Design the long side member of a welding robot's floor track. We need 600 a year. Datum: mid-length, floor, and the track's centreline.

- Feet carry it at x = −820, 0 and 820, on ledges whose tops are 60 mm above the floor.
- End plates close the bed, 2,250 mm apart.
- Two rail seats, 1,120 × 90 mm each, lie end to end on top, centred 220 mm from the centreline, undersides 182 mm up. They are bedded to line on a jig. Their M6 screws stand every 224 mm, in rows 251 and 206.5 mm out.
- A sheet cover lies against the outer side, 267 mm out. Its M5 screws are 125 mm up, at x = −1,060, −650, −240, −160, 0, 420 and 1,060. A limit cam adds two, 103 mm up, at 560 and 710.
- Cross members are welded to the inner side.

Worst load: 4 kN downwards, anywhere up to 1,025 mm either side of mid-length.

The member has to be stiff between feet 820 mm apart, but not true, because the seats are bedded afterwards. That allows standard rectangular tube in S235, sawn to 2,250 mm and left unmilled.

I take 100 wide × 120 high × 6 wall. The height fills the 122 mm under the seats, less 2 mm for bedding. With 4 kN in mid-span the moment is 4,000 × 0.82 / 4 = 820 Nm, and 205 mm beyond the last foot it is the same; on a section modulus of 82 cm³ that is 10 MPa. The sag is 0.04 mm in mid-span and 0.06 mm at the end. Stiffness is the reason for the size, not strength.

The corner radius of 10 mm leaves a flat top 80 mm wide for the bedding, and both screw rows fall inside it.

All screws go into threads cut straight through the 6 mm wall, which gives M6 one diameter of thread and M5 a little more. No nuts are needed inside a closed tube. Both beams get every hole, the cam's included, so one part serves both sides.

The model, in build123d:

```python
"""Beam. The origin is the tube's centre: at mid-length, 120 mm above the floor and 217 mm out from the track's centreline. The outer side looks to -Y."""

import math
from dataclasses import dataclass, replace
from build123d import *

TOP, SIDE, FRONT = Plane.XY, Plane.XZ, Plane.YZ
PITCH = {3: 0.5, 4: 0.7, 5: 0.8, 6: 1, 8: 1.25, 10: 1.5, 12: 1.75, 16: 2, 20: 2.5}
TAP_DRILL = {3: 2.5, 4: 3.3, 5: 4.2, 6: 5, 8: 6.8, 10: 8.5, 12: 10.2, 16: 14, 20: 17.5}
CLEARANCE = {3: 3.4, 4: 4.5, 5: 5.5, 6: 6.6, 8: 9, 10: 11, 12: 13.5, 16: 18, 20: 22}
COUNTERBORE = {3: 6.5, 4: 8, 5: 10, 6: 11, 8: 15, 10: 18, 12: 20, 16: 32}
DRILL_POINT = 140


def spaced(pitch, length):
    return [pitch * (k + 0.5) - length / 2 for k in range(length // pitch)]


def oblong(u0, u1, v0, v1, r):
    return [(u1 - r, v1 - r, r), (u0 + r, v1 - r, r), (u0 + r, v0 + r, r), (u1 - r, v0 + r, r)]


@dataclass(frozen=True)
class Holes:
    """Like holes from w = mouth to w = end; thread is the tapped length."""

    at: Plane
    points: list
    d: float
    mouth: float
    end: float
    thread: float = 0
    kind: str = "drilled"  # or "flat", "reamed"

    @property
    def way(self):
        return math.copysign(1, self.mouth - self.end)

    def places(self, w):
        return [self.at.location * Pos(u, v, w) * Rot(90 - 90 * self.way, 0, 0) for u, v in self.points]

    def threads(self):
        ends = [[tuple(place.position) for place in self.places(w)] for w in (self.mouth, self.mouth - self.way * self.thread)]
        return [{"male": False, "d": self.d, "pitch": PITCH[self.d], "from": a, "to": b} for a, b in zip(*ends)]


@dataclass(frozen=True)
class Bolts:
    """Like cap screws whose heads bear at w = head, and whose tapped holes begin at w = face."""

    at: Plane
    points: list
    d: int
    length: int
    head: float
    face: float

    @property
    def way(self):
        return math.copysign(1, self.head - self.face)

    def on(self, place):
        return replace(self, at=Plane(place * self.at.location))

    def tapped(self, through=0):
        thread = through + 2 * PITCH[self.d] if through else math.ceil(self.length - abs(self.head - self.face) + 2 * PITCH[self.d])
        return Holes(self.at, self.points, self.d, self.face, self.face - self.way * (thread + 2 * PITCH[self.d]), thread)

    def cleared(self, above=0):
        return Holes(self.at, self.points, CLEARANCE[self.d], self.head + self.way * above, self.face - self.way * 0.5)

    def sunk(self, depth):
        return Holes(self.at, self.points, COUNTERBORE[self.d], self.head + self.way * depth, self.head, kind="flat")

    def places(self, frame):
        return [frame * place for place in self.cleared().places(self.head)]


TRACK_LENGTH = 2280
TRACK_HALF = 270
COVER_T = 3
END_T = 15
BEAM_W, BEAM_H, BEAM_WALL, BEAM_R, BEAM_LOW = 100, 120, 6, 10, 60
BEAM_LENGTH = TRACK_LENGTH - 2 * END_T
BEAM_FACE = TRACK_HALF - COVER_T
BEAM_AT = Pos(0, BEAM_W / 2 - BEAM_FACE, BEAM_LOW + BEAM_H / 2)
COVER_SEAM = -200
COVER_BOLTS = Bolts(SIDE, [(x, 125) for x in (-1060, -650, COVER_SEAM - 40, COVER_SEAM + 40, 0, 420, 1060)], 5, 10, TRACK_HALF, BEAM_FACE)
CAM_X = 635
CAM_Z = 100
CAM_T = 3
CAM_BOLTS = Bolts(SIDE, [(CAM_X + x, CAM_Z + 3) for x in (-75, 75)], 5, 12, TRACK_HALF + CAM_T, BEAM_FACE)
SEAT_LENGTH = 1120
SEAT_T = 13
SEAT_Y = -220
GROUT_T = 2
SEAT_TOP = BEAM_LOW + BEAM_H + GROUT_T + SEAT_T
RAIL_Y = -230
RAIL_W = 28
RACK_MODULE = 2
RACK_TEETH = 25
RACK_SIZE = 24
PINION_Y = -150
PINION_R = RACK_MODULE * RACK_TEETH / 2
RACK_BACK = PINION_Y - PINION_R + RACK_MODULE - RACK_SIZE
SEAT_RIB = (RAIL_Y + RAIL_W / 2 - SEAT_Y, RACK_BACK - SEAT_Y)  # the rail is pushed against one side, and the rack against the other
SEAT_BOLTS = Bolts(TOP, [(x, y) for x in spaced(224, SEAT_LENGTH) for y in (-31, sum(SEAT_RIB) / 2)], 6, 16, -7, -SEAT_T - GROUT_T)
SEAT_PLACES = [Pos(way * SEAT_LENGTH / 2, SEAT_Y, SEAT_TOP) for way in (-1, 1)]
BEAM_HOLES = [bolts.on(BEAM_AT.inverse()).tapped(BEAM_WALL) for bolts in (COVER_BOLTS, CAM_BOLTS, *(SEAT_BOLTS.on(place) for place in SEAT_PLACES))]


def band(pegs):
    """For each peg: where the band meets it, the middle of its arc, and where the band leaves it."""
    leave = [math.atan2(b[1] - a[1], b[0] - a[0]) - math.acos((a[2] - b[2]) / math.dist(a[:2], b[:2])) for a, b in zip(pegs, pegs[1:] + pegs[:1])]
    arcs = []
    for (u, v, r), first, last in zip(pegs, leave[-1:] + leave, leave):
        turn = (last - first) % math.tau if r > 0 else -((first - last) % math.tau)
        arcs.append([(u + r * math.cos(first + turn * k), v + r * math.sin(first + turn * k)) for k in (0, 0.5, 1)])
    return arcs


def outline(pegs, plane=TOP):
    if len(pegs) == 1:
        return Face(Wire.make_circle(pegs[0][2], plane.shift_origin(plane.from_local_coords(pegs[0][:2]))))
    arcs = [[plane.from_local_coords(point) for point in arc] for arc in band(pegs)]
    return Face(Wire([edge for arc, after in zip(arcs, arcs[1:] + arcs[:1]) for edge in (Edge.make_three_point_arc(*arc), Edge.make_line(arc[2], after[0]))]))


def softened(solid, at, radii):
    """Rounds the edges of its lowest and its highest face."""
    for end, r in zip((0, -1), radii):
        solid = solid.fillet(r, solid.faces().sort_by(Axis(at.origin, at.z_dir))[end].edges()) if r else solid
    return solid


def prism(pegs, w0, w1, at=TOP, edges=(0, 0), mode=Mode.ADD):
    add(softened(Solid.extrude(outline(pegs, at.offset(w0)), at.z_dir * (w1 - w0)), at, edges), mode=mode)


def drill(*sets):
    for holes in sets:
        depth, d = abs(holes.mouth - holes.end), TAP_DRILL[holes.d] if holes.thread else holes.d
        point = [] if holes.kind == "flat" else [(0, 0, -depth - d / 2 / math.tan(math.radians(DRILL_POINT / 2)))]
        thread = [(holes.d / 2, 0, 0), (holes.d / 2, 0, -holes.thread), (d / 2, 0, -holes.thread)] if holes.thread else [(d / 2, 0, 0)]
        tool = Solid.revolve(Face(Wire.make_polygon([(0, 0, 0), *thread, (d / 2, 0, -depth), *(point or [(0, 0, -depth)])])), 360, Axis.Z)
        add([tool.moved(place) for place in holes.places(holes.mouth)], mode=Mode.SUBTRACT)


def tube(w, h, wall, r, length, at):
    prism(oblong(-w / 2, w / 2, -h / 2, h / 2, r), -length / 2, length / 2, at)
    prism(oblong(wall - w / 2, w / 2 - wall, wall - h / 2, h / 2 - wall, r - wall), -length / 2, length / 2, at, mode=Mode.SUBTRACT)


with BuildPart() as part:
    tube(BEAM_W, BEAM_H, BEAM_WALL, BEAM_R, BEAM_LENGTH, FRONT)
    drill(*BEAM_HOLES)

result = part.part
```
